- Bell crank that turns a piston rod's stroke into a gripper jaw's travel; swings 18.8°.
- Datum: pivot axis, mid-slot, jaws closed; front, outward and side (x) from there.
- Pivot: 6 mm hardened pin, between cheeks at x ±8.
- Jaw roller, 6.5 x 4.7: 24 forward, 2.65 outward, in mid-slot; moves 8 inward.
- Jaw plates leave x ±2.94 free, from 8 forward.
- Drive axle: 37 inward, 2.2 forward; 3.52 mm press seat, 3.4 long. Its roller enters a groove in the rod's head, whose flats are at x ±4.15.
- A twin works from the opposite side of the rod.
- Fixed 8 mm sleeve across the slot: 15.7 forward, 12.5 inward.
- Loads: 281 N along the bore at the drive roller, 434 N at the jaw roller.
- Outward limit 8.25; greased, dusty; 3,000 a year.

The two rollers lie in different planes, so the lever is stepped. Its forward arm is 5.6 mm wide in mid-slot; its inner arm is 3.6 mm thick along one cheek, 0.15 mm clear of the rod's head. The hub spans both and gives 10.1 mm of bore on the pin between its countersinks: 517 N / (6 x 10.1) = 8.5 MPa.

Rollers need a hard face and the fork's 1.85 mm prong a tough core, so 16MnCr5 is milled, case-hardened and ground. With 434 N at the roller's furthest position, the prong sees about 300 MPa where the scallop for the fixed sleeve comes nearest the fork. The inner arm's root sees 281 x 30.5 / 65.6 mm³ = 131 MPa.

The fork is 6.55 mm wide. Its root is drilled to 6.6 mm, so the ground flanks run out with no step in the roller's way. A scallop under the forward arm keeps 0.9 mm from the fixed sleeve at full swing.

The model, in CadQuery:

```python
"""Lever. The upper lever, closed; origin on its pivot, in the middle of the slot."""

from math import asin, atan2, degrees, hypot
import cadquery as cq

JAW_STROKE = 8  # each jaw
PIN_D = 6
GUIDE_Y, GUIDE_SPAN = 18.8, 22.5
PIVOT_Y, PIVOT_SPAN = 34.5, 47.5
ROOT_R = 0.76  # inside corners of the hardened pieces
SLEEVE_D = 8
RUNNING_PLAY = 0.03
ROLLER_D = 6.5
ROLLER_Y = 10.5
ROLLER_Z = 26.4
AXLE_SEAT_D = 3.5
ARM_W, ARM_L, ARM_TOP, ARM_UNDER = 5.6, 28.3, 7.9, 2.5
HUB_OUT, HUB_HALF, HUB_CORNER, LEVER_EDGE = 7.9, 5.5, 0.8, 0.3
HUB_UNDER, HUB_R = 6.5, 3.5
DRIVE_ARM, DRIVE_AHEAD = 37, 2.2  # from the pivot to the drive roller, inward and forward
CRANK_T, CRANK_KNEE, CRANK_EYE, CRANK_R = 3.6, 20, 4.3, 4  # the inner arm
FORK_PLAY, FORK_ROOT, FORK_RELIEF = 0.05, 0.8, 6.6  # the ground flanks run out into a drilled root, past the roller's travel
SCALLOP_GAP = 0.9  # between the arm and the guide sleeve when fully open
GUIDE_Z = GUIDE_SPAN / 2
PIVOT_Z = PIVOT_SPAN / 2
ROLLER_ARM, ROLLER_RISE = PIVOT_Y - ROLLER_Y, ROLLER_Z - PIVOT_Z
FORK_W = ROLLER_D + FORK_PLAY
CRANK_L, CRANK_IN = DRIVE_ARM + CRANK_EYE, HUB_OUT - CRANK_T


def lever_angle(opening):
    """Degrees by which a lever has dipped when each jaw has opened so far."""
    drop = opening - ROLLER_RISE
    return degrees(atan2(drop, ROLLER_ARM) + asin(ROLLER_RISE / hypot(drop, ROLLER_ARM)))


SCALLOP_AT = (
    cq.Location((0, 0, 0), (0, 0, 1), -lever_angle(JAW_STROKE))
    * cq.Location((GUIDE_Y - PIVOT_Y, GUIDE_Z - PIVOT_Z, 0))
).toTuple()[0][:2]
SCALLOP_R = SLEEVE_D / 2 + SCALLOP_GAP
LEVER_ROOT = (-HUB_HALF, -ARM_UNDER)
CRANK_END = [(-DRIVE_AHEAD + side * CRANK_EYE, -CRANK_L) for side in (-1, 1)]
LEVER_OUTLINE = [
    (HUB_HALF, 0), (HUB_HALF, ARM_TOP - HUB_HALF + HUB_CORNER), (HUB_CORNER, ARM_TOP),
    (-ARM_L, ARM_TOP), (-ARM_L, -ARM_UNDER), LEVER_ROOT, (-HUB_HALF, -CRANK_KNEE), *CRANK_END]


def facing(origin, outward):
    return cq.Workplane(cq.Plane(origin, (0, 1, 0), outward))


lever = (
    cq.Workplane("YZ", origin=(-HUB_OUT, 0, 0))
    .polyline(LEVER_OUTLINE).close()
    .extrude(HUB_OUT + ARM_W / 2)
    .edges("|X").edges(cq.selectors.NearestToPointSelector((0, *LEVER_ROOT))).fillet(HUB_R)
    .edges("|X and <Z").fillet(CRANK_R)
    .edges("|Y and >Z and >X").chamfer(LEVER_EDGE)
)

# the forward arm lies in the middle of the slot, the inner arm along the cheek
beside_arm = (
    cq.Workplane(origin=(-ARM_W / 2 - HUB_OUT, -HUB_HALF - ARM_L, -ARM_TOP))
    .box(HUB_OUT, ARM_L, 2 * ARM_TOP, centered=False)
    .edges("|Z").fillet(ROOT_R)
)
beside_crank = (
    cq.Workplane(origin=(-CRANK_IN, -ARM_L, -HUB_UNDER - CRANK_L))
    .box(2 * HUB_OUT, 2 * ARM_L, CRANK_L, centered=False)
    .edges("|Y").fillet(ROOT_R)
)
lever = lever.cut(beside_arm).cut(beside_crank)

# fork for the jaw's roller, scallop for the guide sleeve
mouth, root = (-ARM_L, ROLLER_RISE), (-ROLLER_ARM + FORK_ROOT, ROLLER_RISE)
scallop = cq.Workplane("YZ").moveTo(*SCALLOP_AT).circle(SCALLOP_R).extrude(HUB_OUT, both=True)
fork = (
    cq.Workplane("YZ")
    .moveTo(*mouth).slot2D(2 * (root[0] - mouth[0]) + FORK_W, FORK_W).extrude(HUB_OUT, both=True)
    .moveTo(*root).circle(FORK_RELIEF / 2).extrude(HUB_OUT, both=True)
    .moveTo(*mouth).polygon(4, FORK_W + 2 * LEVER_EDGE).extrude(HUB_OUT, both=True)  # lead-in
)
lever = lever.cut(scallop).cut(fork)

# the drive axle's seat
lever = (
    lever.copyWorkplane(facing((-CRANK_IN, -DRIVE_AHEAD, -DRIVE_ARM), (1, 0, 0)))
    .cskHole(AXLE_SEAT_D, AXLE_SEAT_D + 2 * LEVER_EDGE, 90, CRANK_T)
)

bore = PIN_D + RUNNING_PLAY
for cheek in (facing((ARM_W / 2, 0, 0), (1, 0, 0)), facing((-HUB_OUT, 0, 0), (-1, 0, 0))):
    lever = lever.copyWorkplane(cheek).cskHole(bore, bore + 2 * LEVER_EDGE, 90, HUB_OUT)

result = lever
```
